Design the upright of an engine stand. It carries a round sleeve on top, in which the engine's mounting head turns.

Datum: the centre of the post's foot, on a flat steel seat. The seat is at least 52 mm wide and runs from 45 mm behind to 146 mm ahead. The sleeve is 69.85 mm in diameter and 146 mm long, with its middle above the datum. Its axis there is 634.9 mm up and rises 2 degrees toward the front. A 12 mm pin drops through the sleeve, 20 mm behind its middle, and sticks out 16 mm below. A 12.7 mm gusset is welded to the front face, between 42 and 88 mm up.

The engine weighs 6,670 N and hangs 373 mm ahead. Workshop use, painted, 3,000 a year.

The moment is the same all the way up: 6,670 N × 0.373 m = 2.5 kN m, nearly all of it fore and aft. That calls for a rectangular tube with its deep side in that direction. I choose S355 tube, 41.3 × 82.6 mm with a 5.6 mm wall, at about 106 MPa in bending. Laid the other way it would see about 165 MPa and hold only half as much of the sleeve's length.

The foot is sawn square, and the seat leaves about 5 mm on each side for the weld. The top is sawn at 2 degrees, 606 mm up, and coped with a 70 mm hole saw along the sleeve's axis. The sleeve then lies in a fitting saddle, with gaps under 1 mm to weld.

The tube is hollow under the sleeve, so the lock pin's end has somewhere to go.

CAD program (FreeCAD, mm):

```python
"""Post."""

from math import sqrt

import FreeCAD as App
import Part
from FreeCAD import Vector

TUBE = 50.8
POST_W, POST_D = 41.275, 82.55
POST_TUBE = (POST_W, POST_D, 5.6, 6.5)
THROUGH = 200  # a hole this long passes any section
ANGLE_T = 6.35
CASTER_H = 95
DECK_Z = CASTER_H + TUBE + ANGLE_T
AXIS_Z = 787
NOSE_UP = 2
SLEEVE_D = 69.85
COPE_D = 70  # hole saw
COPE_Z = AXIS_Z - DECK_Z + (COPE_D - SLEEVE_D) / 2
POST_L = round(COPE_Z - sqrt(COPE_D ** 2 - POST_W ** 2) / 2 - 1)


def rounded_bar(w, h, r, length):
    bar = Part.makeBox(w, h, length, Vector(-w / 2, -h / 2, 0))
    upright = [e for e in bar.Edges if abs(e.tangentAt(e.FirstParameter).z) > 0.5]
    return bar.makeFillet(r, upright)


def box_section(w, h, wall, r, length):
    outer = rounded_bar(w, h, r, length)
    inner = rounded_bar(w - 2 * wall, h - 2 * wall, r - wall, length)
    return outer.cut(inner)


# the top is sawn off parallel to the sleeve's axis
above = Part.makeBox(
    THROUGH, THROUGH, THROUGH, Vector(-THROUGH / 2, -THROUGH / 2, POST_L)
).rotated(Vector(0, 0, POST_L), Vector(1, 0, 0), NOSE_UP)

cope = Part.makeCylinder(
    COPE_D / 2, THROUGH, Vector(0, -THROUGH / 2, COPE_Z), Vector(0, 1, 0)
).rotated(Vector(0, 0, COPE_Z), Vector(1, 0, 0), NOSE_UP)

post = box_section(*POST_TUBE, COPE_Z).cut(above).cut(cope)

result = post
Part.show(result)
```
